A sweeping brush's gearbox needs its upper half. Take the output axis as x 0, y 0 and the case's mouth as z 0, with z up toward the motor.

The case's mouth has outer radii of 20.5 about the output axis and 13 about the motor's axis at x 33.93, joined by tangents; its wall is 1.3 thick. Three chassis posts end at z 0, at (-24.6, 0) and (24, ±20), for 2.6 mm screws.

The output gear's face is at z -6, and its 6.05 journal rises to z -0.2. At x 20.5 a 2 mm pin ends at z -0.2, give or take 0.5; the gear on it tops out at z -2. The motor stands on top. It has a 6.4 boss 1.5 long and two M2 holes 17 apart, across the line of axes, and its pinion works below.

Output torque peaks at 0.05 N m at 160 rpm. It's a dusty place, and we need 200,000 a year.

This piece holds three axes at their distances, so all three seats belong in one moulding. I choose acetal, because the journal can then run directly in it with grease.

The plate is 1.5 thick, level with the motor's boss. The boss fits a 6.45 hole, and that 0.05 of play sets the pinion's mesh; the M2 screws only clamp. The output bearing is a blind bore of 6.25 in a boss that reaches to z -5.8. It gives the journal 5.6 of length and keeps dust out from above.

The pin's socket is 2.05 across and ends at z 0.4. The longest pin reaches 0.3, so it never holds the lid off its seat.

A tapered lip, 1.2 deep, centres the lid in the case. Three ears rest on the chassis posts, so the same screws close the gearbox and mount it. Injection moulding forms it all in a straight draw.

CAD program (build123d, mm):

```python
"""Brush lid. The case's mouth, z 0 in the brief, lies at z 28.5 here."""

import math
from build123d import *

THIN = 1.5
RIB = 1.2
LEAST_DRAFT = 0.6
RUN = 0.2  # on the diameter of a moulded bearing
LEAD, LIP_TAPER = 0.3, 14  # lead-in chamfers, and the taper of locating lips
MEDIUM = (2.6, 8, 2, 2.8)
MODULE = 0.5
PINION_TEETH, CLUSTER_TEETH, AXLE_TEETH, BRUSH_TEETH = 10, 44, 46, 72
FACE = 3
PINION_FACE = 4.2
PIN_SEAT = 2.05
PIN_ROOM = 0.6
PIN_LEAD = 0.4
SHORT_PIN = 12
MESH_IN = 0.07  # the acetal wheels' centres are this much closer, since the teeth push the gears apart in their bearings
STAGE = MODULE * (CLUSTER_TEETH + PINION_TEETH) / 2 - MESH_IN
AXLE_STAGE, BRUSH_STAGE = (MODULE * (teeth + PINION_TEETH) / 2 for teeth in (AXLE_TEETH, BRUSH_TEETH))  # the nylon wheels swell into mesh in room air
CAN_BOSS = 6.4
BOSS_PLAY = 0.05
BRUSH_LID = 28.5
BRUSH_LEVEL = 19.5
BRUSH_JOURNAL = 6
BRUSH_MOTOR_X, BRUSH_CASE_R = BRUSH_STAGE + STAGE, (20.5, 13)
BRUSH_EARS = [(-24.6, 0), (24, 20), (24, -20)]
BRUSH_PIN_FOOT = 16.3
CAN_HOLES = 17


def level(z):
    return Plane.XY.offset(z)


def both(*spots):
    """Each spot and its mirror image across the centre line."""
    return [(x, side * y) for x, y in spots for side in (1, -1)]


def polar(r, angle):
    return r * math.cos(math.radians(angle)), r * math.sin(math.radians(angle))


def drafted(part, to, angle=LEAST_DRAFT, mode=Mode.ADD):
    """Extrudes the pending sketch up or down to a level. Its walls lean in by the draft on the way."""
    solids = []
    for face in part.pending_faces:
        start = face.center().Z
        prism = Solid.extrude(face, (0, 0, to - start))
        walls = [f for f in prism.faces() if abs(f.normal_at().Z) < 0.5]
        solids.append(prism.draft(walls, Plane((0, 0, start), z_dir=(0, 0, to - start)), angle))
    part.pending_faces, part.pending_face_planes = [], []
    add(solids, mode=mode)


def turned(*outline):
    """A solid of revolution about z, from its (radius, height) corners."""
    with BuildPart() as solid:
        with BuildSketch(Plane.XZ):
            Polygon(*outline, align=None)
        revolve()
    return solid.part


def posts(spots, d, root, tip, mode=Mode.ADD):
    """Round posts with draft, d across at their root."""
    lean = abs(tip - root) * math.tan(math.radians(LEAST_DRAFT))
    with Locations(*spots):
        add(turned((0, root), (d / 2, root), (d / 2 - lean, tip), (0, tip)), mode=mode)


def bores(spots, d, mouth, end, lead=LEAD, draft=0):
    """Holes with a lead-in at their mouth, where they are d across."""
    lean = abs(end - mouth) * math.tan(math.radians(draft))
    with Locations(*spots):
        add(turned((0, mouth), (d / 2 + lead, mouth), (d / 2, mouth + math.copysign(lead, end - mouth)), (d / 2 - lean, end), (0, end)), mode=Mode.SUBTRACT)


def span(x0, x1, y0, y1, mode=Mode.ADD):
    """A rectangle between its edges."""
    with Locations(((x0 + x1) / 2, (y0 + y1) / 2)):
        Rectangle(abs(x1 - x0), abs(y1 - y0), mode=mode)


def brush_outline(grow=0):
    big, small = (r + grow for r in BRUSH_CASE_R)
    turn = math.degrees(math.acos((big - small) / BRUSH_MOTOR_X))
    (bx, by), (sx, sy) = polar(big, turn), polar(small, turn)
    with BuildSketch() as outline:
        with BuildLine():
            ThreePointArc((bx, by), (-big, 0), (bx, -by))
            Line((bx, -by), (BRUSH_MOTOR_X + sx, -sy))
            ThreePointArc((BRUSH_MOTOR_X + sx, -sy), (BRUSH_MOTOR_X + small, 0), (BRUSH_MOTOR_X + sx, sy))
            Line((BRUSH_MOTOR_X + sx, sy), (bx, by))
        make_face()
    return outline.sketch


with BuildPart() as lid:
    with BuildSketch(level(BRUSH_LID)):
        add(brush_outline())
        for x, y in BRUSH_EARS:
            inward = (0, -math.copysign(3, y)) if y else (3, 0)
            with Locations((x + inward[0], y + inward[1])):
                SlotCenterToCenter(6, 6, rotation=90 if y else 0)
    extrude(amount=THIN)
    with BuildSketch(level(BRUSH_LID)):
        add(brush_outline(-1.4))
        add(brush_outline(-1.4 - THIN), mode=Mode.SUBTRACT)
        span(BRUSH_MOTOR_X - 4, BRUSH_MOTOR_X + 4, -20, 20, Mode.SUBTRACT)
    drafted(lid, BRUSH_LID - RIB, LIP_TAPER)
    posts([(0, 0)], BRUSH_JOURNAL + 2.8, BRUSH_LID, BRUSH_LEVEL + FACE + 0.2)
    bores([(0, 0)], BRUSH_JOURNAL + RUN + 0.05, BRUSH_LEVEL + FACE + 0.2, BRUSH_LID, draft=LEAST_DRAFT)
    cluster_top = BRUSH_LEVEL + FACE + PINION_FACE
    posts([(BRUSH_STAGE, 0)], 4.2, BRUSH_LID, cluster_top)
    bores([(BRUSH_STAGE, 0)], PIN_SEAT, cluster_top, BRUSH_PIN_FOOT + SHORT_PIN + PIN_ROOM, PIN_LEAD)
    bores([(BRUSH_MOTOR_X, 0)], CAN_BOSS + BOSS_PLAY, BRUSH_LID + THIN, BRUSH_LID)
    bores(both((BRUSH_MOTOR_X, CAN_HOLES / 2)), 2.2, BRUSH_LID, BRUSH_LID + THIN, 0.1)
    bores(BRUSH_EARS, MEDIUM[3], BRUSH_LID + THIN, BRUSH_LID, 0.1)

result = lid.part
```
